Each road wheel of a tracked vehicle hangs on a trailing arm, whose shaft turns in a housing that is welded into the hull's side.

Datum: the side plate's outer face, outward positive.
- The side plate is 10 mm thick. A second 10 mm plate stands inside, from −65 to −55 mm. Both are S355, and bored to suit the housing.
- Two bronze bushes are pressed in, one from each end: 80 mm outside and 55 mm long, under a lip 12 mm thick and 100 mm across. The shaft is 70 mm.
- The arm's inner face is at 101 mm, and the wheel's centre at 305 mm.
- The wheel pushes up with 20 kN as its arm reaches the bump stop. Neither bush may then carry more than 70 kN.
- Grease goes in from outside the hull, through an M6 nipple.
- Mud and water; 280 a year.

The wheel overhangs, so the spread of the bushes decides the length. I let the housing run from −80 to 88.5 mm. The outer lip then ends 0.5 mm short of the arm, and the bushes' middles are 113.5 mm apart. The outer one carries 20 × 357.5/113.5 = 63 kN.

It is turned from S355, which welds to both plates without special care. The body is 110 mm across, 15 mm thick round the bushes. A 140 mm collar sits against the side plate's outer face. It sets the depth for welding and thickens the wall where the outer bush's load bends the housing. A cone leads it back to 110 mm.

Both ends are bored to 80 mm for 60 mm. Between them the bore is 74 mm, which leaves a grease space round the shaft. The nipple's hole goes through the collar, 18 mm outside the plate, and opens into that space, so one nipple feeds both bushes.

CAD program (build123d, mm):

```python
"""Arm housing. z points outward from its inner end, which lies 80 mm inside the side plate's outer face; HALF (that face), HOUSING_X (the inner end) and NIPPLE_X are measured from the vehicle's middle."""

from build123d import *

HALF = 945
HOUSING_X = 865
HOUSING_L = 168.5
HOUSING_D = 110
BUSH_D = 80
COLLAR_D = 140
NIPPLE_X = 963
RIGHT = Vector(1, 0, 0)
UP = Vector(0, 0, 1)
ON_BASE = (Align.CENTER, Align.CENTER, Align.MIN)
CUT = Mode.SUBTRACT


def frame(at=(0, 0, 0), z=UP, x=None):
    return Plane(origin=at, x_dir=x, z_dir=z).location


def outline(*points, mode=Mode.ADD):
    turning = sum(a[0] * b[1] - b[0] * a[1] for a, b in zip(points, points[1:] + points[:1]))
    return Polygon(*(points if turning > 0 else points[::-1]), align=None, mode=mode)


def drilled(d, spots, z0, z1):
    with Locations(*[(x, y, z0) for x, y in spots]):
        Cylinder(d / 2, z1 - z0, align=ON_BASE, mode=CUT)


def stepped(start, outside, bore=(), edge=0.6):
    """Half section of a turned piece from z = start: steps (diameter, to z) or cones (diameter, end diameter, to z), with chamfers on all square outer corners."""
    def walk(steps):
        points, z = [], start
        for step in steps:
            points += [(step[0] / 2, z), (step[-2] / 2, step[-1])]
            z = step[-1]
        return points
    ring = [Vector(p) for p in dict.fromkeys(walk(outside) + walk(bore or [(0, outside[-1][-1])])[::-1])]
    points = []
    for a, p, b in zip(ring[-1:] + ring, ring, ring[1:] + ring[:1]):
        u, v = (p - a).normalized(), (b - p).normalized()
        broken = edge and p.X and u.cross(v).Z > 0.99 and min((p - a).length, (b - p).length) > 2 * edge
        points += [p - u * edge, p + v * edge] if broken else [p]
    with BuildSketch(Plane.XZ) as half:
        outline(*[(p.X, p.Y) for p in points])
    return half.sketch


ARM_NIPPLE = frame((COLLAR_D / 2, 0, NIPPLE_X - HOUSING_X), RIGHT)


def grease_way(face, wall):
    with Locations(face):
        drilled(6, [(0, 0)], -9, 0)
        drilled(5, [(0, 0)], -wall - 1, 0)


with BuildPart() as arm_housing:
    revolve(stepped(0, [(HOUSING_D, HALF - HOUSING_X), (COLLAR_D, 106), (COLLAR_D, HOUSING_D, 125), (HOUSING_D, HOUSING_L)], [(BUSH_D, 60), (74, HOUSING_L - 60), (BUSH_D, HOUSING_L)], 1), Axis.Z)
    grease_way(ARM_NIPPLE, 33)

result = arm_housing.part
```
